A globe-shaped drinks cart has an open shelf low down, which also ties its four legs together and carries the post under the globe.

Requirements, from the shelf's centre:
- Legs 33 mm across stand on top at the corners of a 424 mm square; feet 43 mm across sit below them. An M8 bolt clamps each pair through the shelf.
- A post with a 49 mm foot stands in the middle, held by a 6 mm countersunk wood screw from beneath.
- The post brings down 280 N, and 36 N m when somebody leans on the globe.
- Four bottles, 80 mm across, stand 230 mm from the centre, one in front of each leg; 60 N in all.
- The whole must stay inside a 700 mm circle.
- The style is that of an antique floor globe, and the cart is carried upstairs, so weight counts.
- Yearly number: 1,500.

Load comes down in the middle and is held at four corners, so the shelf bends in both directions. Plywood suits that, and 12 mm is enough. Across the middle, 354 mm wide, half the post's load at 212 mm gives 30 N m and the leaning adds 18: 48,000 / 8,500 = 5.6 MPa, which is low for birch plywood.

The outline is routed. Four hollow sides of 450 mm radius take out wood that carries little and give the old look, yet leave room for a bottle before each leg. Lobes 72 mm wide run 32 mm past the leg centres, so the 43 mm feet are covered with about 10 mm to spare. Blends of 90 mm radius join lobes and sides without a sharp inner corner.

The bolt holes are 9 mm, which gives four M8 bolts some play to find their places. The post's hole is 6.5 mm, countersunk below so that the screw head lies flush. All outer edges have a 1.5 mm round.

The model, in FreeCAD:

```python
"""Shelf."""

import math
import FreeCAD as App
import Part
from FreeCAD import Vector

LEG_PITCH = 424  # side of the square of legs
SHELF_T, SHELF_WAIST, SHELF_HOLLOW = 12, 354, 450  # thickness, width across the middle, radius of the sides
LOBE_W, LOBE_OUT, LOBE_R, LOBE_BLEND = 72, 32, 24, 90  # width, reach past the leg, corner, blend into the side
EASE = 1.5  # round on the edges of boards
SHELF_HOLE = 9  # for the M8 hanger bolts
POST_SCREW = (6, 50)
CORNERS = [(x * LEG_PITCH / 2, y * LEG_PITCH / 2) for x, y in ((1, -1), (1, 1), (-1, 1), (-1, -1))]
Z = Vector(0, 0, 1)


def clearance(screw):
    return screw[0] + 0.5


def upright_edges(shape):
    return [e for e in shape.Edges if e.BoundBox.ZLength > SHELF_T / 2]


def flat_edges(shape):
    return [e for e in shape.Edges if e.BoundBox.ZLength < SHELF_T / 2]


def shelf_blank():
    reach = LEG_PITCH / math.sqrt(2) + LOBE_OUT
    lobes = Part.makeBox(2 * reach, LOBE_W, SHELF_T, Vector(-reach, -LOBE_W / 2, 0))
    lobes = lobes.makeFillet(LOBE_R, upright_edges(lobes))
    blank = Part.makeBox(LEG_PITCH, LEG_PITCH, SHELF_T, Vector(-LEG_PITCH / 2, -LEG_PITCH / 2, 0))
    hollow = Part.makeCylinder(SHELF_HOLLOW, SHELF_T, Vector(SHELF_WAIST / 2 + SHELF_HOLLOW, 0, 0))
    for turn in (0, 90, 180, 270):
        blank = blank.cut(hollow.rotated(Vector(), Z, turn))
    blank = blank.fuse([lobes.rotated(Vector(), Z, turn) for turn in (45, -45)]).removeSplitter()
    # the inner corners, where the lobes meet the hollow sides
    inner = [
        e
        for e in upright_edges(blank)
        if math.hypot(e.CenterOfMass.x, e.CenterOfMass.y) < reach - LOBE_OUT
    ]
    return blank.makeFillet(LOBE_BLEND, inner)


shelf = shelf_blank()
shelf = shelf.makeFillet(EASE, flat_edges(shelf))

holes = [Part.makeCylinder(SHELF_HOLE / 2, SHELF_T + 2, Vector(x, y, -1)) for x, y in CORNERS]
shelf = shelf.cut(holes)

# countersunk from below, 90 degrees
shelf = shelf.cut(Part.makeCylinder(clearance(POST_SCREW) / 2, SHELF_T + 2, Vector(0, 0, -1)))
shelf = shelf.cut(Part.makeCone(POST_SCREW[0], 0, POST_SCREW[0]))

result = shelf
Part.show(result)
```
